This part joins a bought wheel to the axle of a field robot. Each robot has four, so we need 160 a year.

Datum: the axle's abutment face, 46 mm across, with distances measured outward.

- Axle: 23.98 mm in diameter, ending 25.5 mm out. A parallel key, 8 mm wide and 22 long, stands 3 mm proud of it.
- End bolt: M10 with a 44 mm washer, 20 kN. It must clamp this part, not the axle's end.
- Wheel: a 3 mm steel disc whose inner face must sit 12 mm out. It has a 60 mm centre hole and four 9 mm holes for M8 bolts on a 101.6 mm circle. The rim leaves 134 mm of free diameter round this part.

Torque peaks at 40 N m; side forces bend with 80 N m. Mud and fertiliser get everywhere. In the field, the wheel must come off alone.

Wheel face, pilot and bore must run true to each other, so I turn them in one chucking from 6061 bar. The bolt holes are milled and the keyway broached, and then the hub is anodised against fertiliser.

The flange is 122 mm across, which leaves 6 mm of metal outside the bolts and 6 mm to the rim. Its 12 mm thickness sets the wheel's place and gives the M8 threads their depth, so the wheel comes off without nuts behind. As the wheel turns, bending pulls hardest when two opposite bolts stand straight above and below the axle: one of them then takes 80 / 0.1016 = 790 N.

A 59.8 mm pilot centres the wheel. The hub is 26 mm long, 0.5 more than the axle's seat, so the washer always bears on the hub.

At 40 N m the key pushes with 3.3 kN. On 14 mm of straight flank, 3 mm high, that is 79 MPa, which 6061 bears even if the clamp gives no friction. Four 20 mm holes between the bolts save weight.

The part in build123d (millimetres):

```python
"""Hub."""

import math
from build123d import *

def sin(degrees):
    return math.sin(math.radians(degrees))


def cos(degrees):
    return math.cos(math.radians(degrees))


def circle_of(diameter, count, first=0):
    return [(diameter / 2 * cos(first + 360 * k / count), diameter / 2 * sin(first + 360 * k / count)) for k in range(count)]


LEAD_IN = 0.5
RIM_PILOT = 60
WHEEL_PCD = 101.6
HUB_D = 122
HUB_FLANGE_T = 12
HUB_L = 26
HUB_BORE = 24
HUB_LIGHTENING = (84, 20)
HUB_KEY = (8, 22, 4, 7)
HUB_KEYWAY = 15.3
CUT = Mode.SUBTRACT


def at_z(z):
    return Plane.XY.offset(z)


def block(size, z0, z1, radius=0, at=(0, 0), mode=Mode.ADD):
    """An upright block with rounded corners."""
    with BuildSketch(at_z(z0)) as plan:
        with Locations(at):
            RectangleRounded(*size[:2], radius) if radius else Rectangle(*size[:2])
    extrude(plan.sketch, amount=z1 - z0, mode=mode)


def holes(d, points, plane, depth):
    """Holes at points of a plane, to that depth on both sides of it."""
    with BuildSketch(plane) as circles:
        with Locations(*points):
            Circle(d / 2)
    extrude(circles.sketch, amount=depth, both=True, mode=CUT)


def half_section(*points):
    """The section of a turned piece, from diameters and heights."""
    with BuildSketch(Plane.XZ) as section:
        Polygon(*[(d / 2, z) for d, z in points], align=None)
    return section.sketch


HUB_PILOT = RIM_PILOT - 0.2
WHEEL_BOLTS = circle_of(WHEEL_PCD, 4, 45)

with BuildPart() as hub:
    revolve(half_section((HUB_BORE + 1, 0), (HUB_D - 1, 0), (HUB_D, LEAD_IN), (HUB_D, HUB_FLANGE_T - LEAD_IN), (HUB_D - 1, HUB_FLANGE_T), (HUB_PILOT, HUB_FLANGE_T),
                         (HUB_PILOT, HUB_L - 1), (HUB_PILOT - 2, HUB_L), (HUB_BORE + 1, HUB_L), (HUB_BORE, HUB_L - LEAD_IN), (HUB_BORE, LEAD_IN)), Axis.Z)
    block((HUB_KEY[0], HUB_KEYWAY), 0, HUB_L, at=(0, HUB_KEYWAY / 2), mode=CUT)
    holes(8, WHEEL_BOLTS, Plane.XY, HUB_FLANGE_T)  # M8 on the rim's 101.6 circle
    holes(HUB_LIGHTENING[1], circle_of(HUB_LIGHTENING[0], 4), Plane.XY, HUB_FLANGE_T)

result = hub.part
```
